- Covers the gap between a fixed carrier and a camera head that turns in front of it. It keeps grit off the head's lip seal, and stops that seal from working out.
- Datum: the carrier's front face, positive forward; all round sizes are about the roll axis.
- Fixed shaft flange: 28 mm across, from 0 to 1.5 mm.
- Turning barrel: a nose 37 mm across from 2 to 5.5 mm, then a face 48 mm across that flares to 76 mm at 19.5 mm.
- Lip seal in the nose: 32 mm across, starting at 2.3 mm.
- The carrier's plate is 12 mm thick. An M4 × 16 screw comes through it from behind, 33 mm below the axis.
- It must not touch what turns.
- Sewage and grit; 200 a year.

The shield stands still and carries no load, so anodised 6061 turned from bar is enough.

It centres on the shaft's flange with a 28.1 mm bore, and one screw off the axis keeps it from turning. The screw finds 4 mm of thread in the 5 mm plate, which is ample for a cover.

A 38 mm recess takes the barrel's nose with 0.5 mm all round. The web behind it is 1.5 mm thick, level with the flange, and stays 0.5 mm from the nose; the rim stays 0.5 mm from the barrel's face. Grit has to turn two corners to reach the seal.

The web reaches in to 28.1 mm, well inside the seal's 32 mm, so the seal can creep by 0.8 mm at most. The outside matches the barrel's 76 mm.

CAD program (CadQuery, mm):

```python
"""Head shield. It reaches over the barrel's nose, keeps grit off the roll seal and shuts it in.
Origin on the roll axis, at the carrier's front face; Z points forward and Y down."""

import cadquery as cq

CHIN_SCREW = 33
HEAD_D = 76
SHIELD_T = 5
BARREL_NOSE_D = 37
ROLL_TRACK_AT = 1.5


def half_section(*corners):
    """Half the section of a round piece, as (diameter, z)."""
    return cq.Workplane("XZ").polyline([(d / 2, z) for d, z in corners]).close()


shield = half_section(
    (28.1, 0),
    (HEAD_D - 2 * 1.5, 0),
    (HEAD_D, 1.5),
    (HEAD_D, SHIELD_T),
    (BARREL_NOSE_D + 1 + 2 * 0.5, SHIELD_T),
    (BARREL_NOSE_D + 1, SHIELD_T - 0.5),
    (BARREL_NOSE_D + 1, ROLL_TRACK_AT),
    (28.1 + 2 * 0.4, ROLL_TRACK_AT),
    (28.1, ROLL_TRACK_AT - 0.4),
).revolve(360, (0, 0, 0), (0, 1, 0))
shield = shield.cut(cq.Workplane("XY").center(0, CHIN_SCREW).circle(4 / 2).extrude(SHIELD_T))

result = shield
```
